A servo motor hangs shaft-down over a robot's gear room and must drive a 68-tooth gear of module 2, whose axis is 86 mm away. Measured from the motor's flange, the gear's teeth lie between 71 and 89 mm, while the Ø22 shaft ends at 45. The shaft has a shoulder at 8 mm, a 6 mm key from 11 to 38 mm and an M6 thread in its end. The part has to come out with the motor through a Ø48 hole. It sees 28 N m at peak and up to 3,900 rpm, both ways, in grease. Plan for 300 a year.

Since the shaft stops 26 mm short of the gear, the pinion is a long sleeve with its teeth at the far end. 86 mm centres leave it 18 teeth; at 40 mm over the tips it passes the hole with 4 mm all round.

The teeth run from 69 to 91 mm, 2 mm past the gear on each side. Behind them the neck is Ø30, just under the 31 mm root circle, so the hob runs out freely.

An M6 screw, put in through the toothed end, pulls the sleeve against the shaft's shoulder. The key takes the torque. Its slot ends in a Ø28.5 relief, 6 mm long, where the slotting tool runs out.

The blank is turned from 16MnCr5. Tooth contact reaches about 825 MPa, so the teeth are case-hardened and their flanks ground. The hub stays soft, as its load is low: 28 N m at 11 mm radius is 2.5 kN on the key. The bore is ground so that the teeth run true.

CAD program (build123d, mm):

```python
"""Pinion. z = 0 is the motor's flange, and z runs toward the shaft's end, which points down in the robot."""

import math
from collections import namedtuple
from build123d import *

LEAD = 0.5  # lead-in chamfer
CLEARANCE = {3: 3.4, 4: 4.5, 5: 5.5, 6: 6.6, 8: 9, 10: 11, 16: 18}
COUNTERBORE = {3: 6, 4: 7.5, 5: 9.5, 6: 11, 8: 14, 10: 17.5}
UP = (Align.CENTER, Align.CENTER, Align.MIN)
Turned = namedtuple("Turned", "outside inside")  # outlines of (radius, z)


def top(z, x=0, y=0):
    return Plane((x, y, z), (1, 0, 0), (0, 0, 1))


def polar(radius, angle):
    return radius * math.cos(math.radians(angle)), radius * math.sin(math.radians(angle))


def stepped(start, *rounds, hollow=False, edge=LEAD):
    """Outline of a stepped shaft or bore with its edges broken; each round is (diameter, z where it ends)."""
    way, outline = -1 if hollow else 1, []
    for k, (d, end) in enumerate(rounds):
        before = way * (d - rounds[k - 1][0]) / 2 if k else edge
        after = way * (d - rounds[k + 1][0]) / 2 if k + 1 < len(rounds) else edge
        r, first, last = d / 2, min(edge, before), min(edge, after)
        outline += [(r - way * first, start), (r, start + first)] if first > 0 else [(r, start)]
        outline += [(r, end - last), (r - way * last, end)] if last > 0 else [(r, end)]
        start = end
    return [p for k, p in enumerate(outline) if not k or math.dist(p, outline[k - 1]) > 1e-6]


def section(outside, inside=None):
    """Half of a round piece's section, to revolve about z."""
    inside = inside or [(0, outside[0][1]), (0, outside[-1][1])]
    with BuildSketch(Plane.XZ) as half:
        Polygon(*outside, *inside[::-1], align=None)
    return half.sketch


Motor = namedtuple("Motor", "frame flange spigot circle screw stator body cap_d cap collar_d collar shaft_d shaft key key_from key_to end_screw rotor_d sockets")
MAIN_MOTOR = Motor(130, 13, 110, 145, 8, 88, 122, 72, 40, 28, 8, 22, 45, 6, 11, 38, 6, 74, (22, 20, 104, 148))  # the servo motor
KEYWAY = {2: (1.2, 1), 5: (3, 2.3), 6: (3.5, 2.8)}  # DIN 6885: depth in the shaft, depth in the hub
MODULE = 2
PINION_TEETH = 18
BACKLASH = 0.04
PINION_FROM, PINION_TO, PINION_SEAT, PINION_KEYWAY, PINION_BORE = 69, 91, 60, 40, 46  # along the motor's shaft
PINION = Turned(stepped(MAIN_MOTOR.collar, (36, 52), (30, PINION_FROM), (MODULE * (PINION_TEETH + 2), PINION_TO)),
                stepped(MAIN_MOTOR.collar, (MAIN_MOTOR.shaft_d, PINION_BORE), hollow=True)[:2]
                + stepped(MAIN_MOTOR.collar, (MAIN_MOTOR.shaft_d, PINION_BORE), (CLEARANCE[6], PINION_SEAT), (COUNTERBORE[6], PINION_TO), hollow=True, edge=0)[1:])
CHIP_ROOM = 28.5


def hub_keyway(shaft, key):
    """A DIN 6885 keyway in a hub, toward +x."""
    with BuildSketch() as keyway:
        Rectangle(shaft / 2 + KEYWAY[key][1], key, align=(Align.MIN, Align.CENTER))
    return keyway.sketch


def involute(pressure):
    return math.tan(pressure) - pressure


def tooth_gap(module, teeth, backlash, past=0.3):
    """One flank of the gap between two involute teeth, as (radius, angle from the gap's middle), from the root to past the tip."""
    pitch, pressure = module * teeth / 2, math.radians(20)
    base, root, tip = pitch * math.cos(pressure), pitch - 1.25 * module, pitch + module + past
    half, low = (math.pi * module / 2 + backlash) / (2 * pitch), max(base, root)
    flank = [(r, math.degrees(half - involute(pressure) + involute(math.acos(base / r)))) for r in (low + (tip - low) * (k / 4) ** 1.5 for k in range(5))]
    return ([(root, flank[0][1])] if root < base else []) + flank


def spur_gaps(teeth):
    """All gaps of a spur gear that has a tooth on +x."""
    flank = tooth_gap(MODULE, teeth, BACKLASH)
    with BuildSketch() as gap:
        with BuildLine():
            for side in (1, -1):
                points = [polar(r, side * angle) for r, angle in flank]
                Spline(*points[-5:])
                if len(points) > 5:
                    Line(*points[:2])
            for r, angle in (flank[0], flank[-1]):
                ThreePointArc(polar(r, angle), (r, 0), polar(r, -angle))
        make_face()
    with BuildSketch() as gaps:
        with PolarLocations(0, teeth, 180 / teeth):
            add(gap.sketch)
    return gaps.sketch


with BuildPart() as pinion:
    revolve(section(*PINION), Axis.Z)
    with Locations((0, 0, PINION_KEYWAY)):  # the slotting tool runs out here
        Cylinder(CHIP_ROOM / 2, PINION_BORE - PINION_KEYWAY, align=UP, mode=Mode.SUBTRACT)
    extrude(hub_keyway(MAIN_MOTOR.shaft_d, MAIN_MOTOR.key), PINION_KEYWAY, mode=Mode.SUBTRACT)
    extrude(top(PINION_FROM) * spur_gaps(PINION_TEETH), PINION_TO - PINION_FROM, dir=(0, 0, 1), mode=Mode.SUBTRACT)

result = pinion.part
```
